At the back of an autosampler a thin mast guides the sample line, and this foot holds the mast upright on the deck's rim. The rim is 12 mm thick plastic with an M6 thread right through it, and its rear edge is 6.5 mm behind that thread's axis; the mast is a tube 6 mm outside and 3.2 mm inside, and the 2.4 mm line slides down through mast, foot and rim. Whoever installs it must be able to turn the mast to aim it and then fix it; the line may tug sideways with 2 N at 400 mm above the rim, dilute nitric or hydrochloric acid may splash, and 300 are needed a year.

A tug of 2 N at 400 mm is 0.8 N m at the rim, and all of it goes through a hollow M6 stub. That decides for metal, and the nitric acid for stainless, here 316, turned and passivated. It bears dilute nitric acid, but hydrochloric acid pits it even when passivated, so splashes must be rinsed off at once.

The stub is 12 mm long, the rim's full thickness. Its weakest section is the thread relief, 4.7 mm across with a 2.8 mm hole: 800 / 8.9 = 90 MPa, well below the steel's yield. The hole leaves the line 0.4 mm of play.

Above the rim the body is 12 mm across, as wide a shoulder as fits with 0.5 mm to the rear edge, so the moment presses on the plastic over a broad ring.

The mast stands in a socket 6.2 mm across and 22 mm deep. It turns freely there until an M3 set screw, 14 mm up, fixes it. The screw's hole faces the rear in the drawing, where a key can reach it.

CAD program (build123d, mm):

```python
"""Mast foot. Screws into the deck's rim; a set screw holds the mast as it is aimed."""

from build123d import *

UP = (0, 0, 1)
REAR = (0, 1, 0)
HANGING = (Align.CENTER, Align.CENTER, Align.MAX)
LEAD_IN = 0.5
DECK_T = 12
MAST_D = 6
MAST_FOOT_D, MAST_FOOT_H, MAST_SOCKET_D, MAST_SOCKET, MAST_SCREW_Z = 12, 25, MAST_D + 0.2, 22, 14
MAST_THREAD, MAST_STUB, MAST_RELIEF, MAST_WAY = 6, DECK_T, (4.7, 1.5), 2.8


def half_section(*points):
    """The section of a round piece, as (radius, height) corners."""
    with BuildSketch(Plane.XZ) as sketch:
        Polygon(*points, align=None)
    return sketch.sketch


def holes(points, face, *steps, lead=0):
    """Holes into a face that looks along face; each step is a diameter and its depth."""
    with Locations(*[Plane(point, z_dir=face) for point in points]):
        for d, depth in steps:
            Cylinder(d / 2, depth, align=HANGING, mode=Mode.SUBTRACT)
        if lead:
            Cone(steps[0][0] / 2, steps[0][0] / 2 + lead, lead, align=HANGING, mode=Mode.SUBTRACT)


r, stub, neck, relief = MAST_FOOT_D / 2, MAST_THREAD / 2, MAST_RELIEF[0] / 2, MAST_RELIEF[1]
with BuildPart() as foot:
    revolve(half_section((0, -MAST_STUB), (stub - 0.6, -MAST_STUB), (stub, 0.6 - MAST_STUB), (stub, -relief), (neck, -relief), (neck, 0),
                         (r, 0), (r, MAST_FOOT_H - 1), (r - 1, MAST_FOOT_H), (0, MAST_FOOT_H)))
    holes([(0, 0, MAST_FOOT_H)], UP, (MAST_SOCKET_D, MAST_SOCKET), (MAST_WAY, MAST_FOOT_H + MAST_STUB), lead=LEAD_IN)
    holes([(0, r, MAST_SCREW_Z)], REAR, (3, r))

result = foot.part
```
